In the turret of a camera drone, this part holds the camera and tilts it from level to straight down; while the lens looks level, the part must also close the turret's opening from below. The camera's body is 42 mm square, reaches 25 mm behind the tilt axis, has two M2.5 threads 24 mm apart in its back, and its 34 mm lens ends 31 mm ahead of the axis. A motor face 28 mm across, with four M2.5 threads on a 16 mm circle and leads through its centre, sits square to the axis 26 mm from the camera's middle; the turret leaves 22.5 mm on the other side, 24 mm on the motor's side outside that face, and a radius of 39 mm. Up to 0.5 kg at 4 g, or 20 N, hangs on it, and 120 are needed a year.

A barrel about the tilt axis shows the same outline at every angle, so its blank side closes the opening while the lens looks ahead. It is 75 mm across and 44.5 mm long with a 0.9 mm wall. A 37 mm hole leaves 1.5 mm round the lens.

The end away from the motor is open, and the camera slides in there. The other end is a 2 mm web with a hub 28 mm across and 5 mm thick in all. Four screws sit in counterbores, out of the camera's way, and the leads pass through a 7 mm hole.

The camera is screwed to a plate 24 mm wide and 3 mm thick that stands out from the web. With 20 N at 21 mm it sees about 12 MPa. Two 6 mm holes in the barrel let a key reach those screws.

Such a thin, closed shape with a shelf inside prints in PA12 without supports.

CAD program (build123d, mm):

```python
"""Cradle. A barrel round the camera; while the lens looks level, its blank side shuts the turret from below.
X runs along the tilt axis from the camera's middle toward the motor, and the lens looks along -Z."""

import math
from build123d import *

BARREL_R = 37.5
GIMBAL_D = 28
ROTOR_PCD = 16
CAMERA_HALF = 21
CAMERA_BACK = 25


def along(x):
    """The plane square to the tilt axis at x: its X is y, its Y is z, and its Z points toward the motor."""
    return Plane.YZ.offset(x)


def slab(x0, x1, y0, y1, z0, z1):
    return Solid.make_box(x1 - x0, y1 - y0, z1 - z0, Plane((x0, y0, z0)))


def bar(d, start, end):
    way = Vector(end) - Vector(start)
    return Solid.make_cylinder(d / 2, way.length, Plane(start, z_dir=way))


def pairs(x, *rest):
    return [(x, *rest), (-x, *rest)]


def circle_of(d, count=4, start=45):
    return [(d / 2 * math.cos(math.radians(start + 360 * k / count)), d / 2 * math.sin(math.radians(start + 360 * k / count))) for k in range(count)]


CRADLE_T = 5
CRADLE_SINK = 1.5
CRADLE_WEB = 2
TURRET_WALL = 0.9
CAMERA_SCREWS, LENS_HOLE, BARREL_ENDS = 24, 37, (-CAMERA_HALF - 0.5, CAMERA_HALF + CRADLE_WEB)

with BuildPart() as part:
    with BuildSketch(along(BARREL_ENDS[0])):
        Circle(BARREL_R)
    extrude(amount=BARREL_ENDS[1] - BARREL_ENDS[0])
    with BuildSketch(along(BARREL_ENDS[0])):
        Circle(BARREL_R - TURRET_WALL)
    extrude(amount=CAMERA_HALF - BARREL_ENDS[0], mode=Mode.SUBTRACT)
    add([bar(LENS_HOLE, (0, 0, 0), (0, 0, -BARREL_R - 1)), *[bar(6, (*p, 0), (*p, BARREL_R + 1)) for p in pairs(CAMERA_SCREWS / 2, 0)]], mode=Mode.SUBTRACT)
    add(bar(GIMBAL_D, (CAMERA_HALF, 0, 0), (CAMERA_HALF + CRADLE_T, 0, 0)))
    add(slab(-CAMERA_SCREWS / 2 - 5, CAMERA_HALF + 1, 2 - GIMBAL_D / 2, GIMBAL_D / 2 - 2, CAMERA_BACK, CAMERA_BACK + 3))
    with Locations(Plane((CAMERA_HALF, 0, 0), x_dir=(0, 1, 0), z_dir=(-1, 0, 0))):
        Hole(3.5, CRADLE_T)
        with Locations(*circle_of(ROTOR_PCD)):
            CounterBoreHole(1.45, 2.6, CRADLE_SINK, CRADLE_T)
    with BuildSketch(Plane.XY.offset(CAMERA_BACK)):
        with Locations(*pairs(CAMERA_SCREWS / 2, 0)):
            Circle(1.45)
    extrude(amount=3, mode=Mode.SUBTRACT)

result = part.part
```
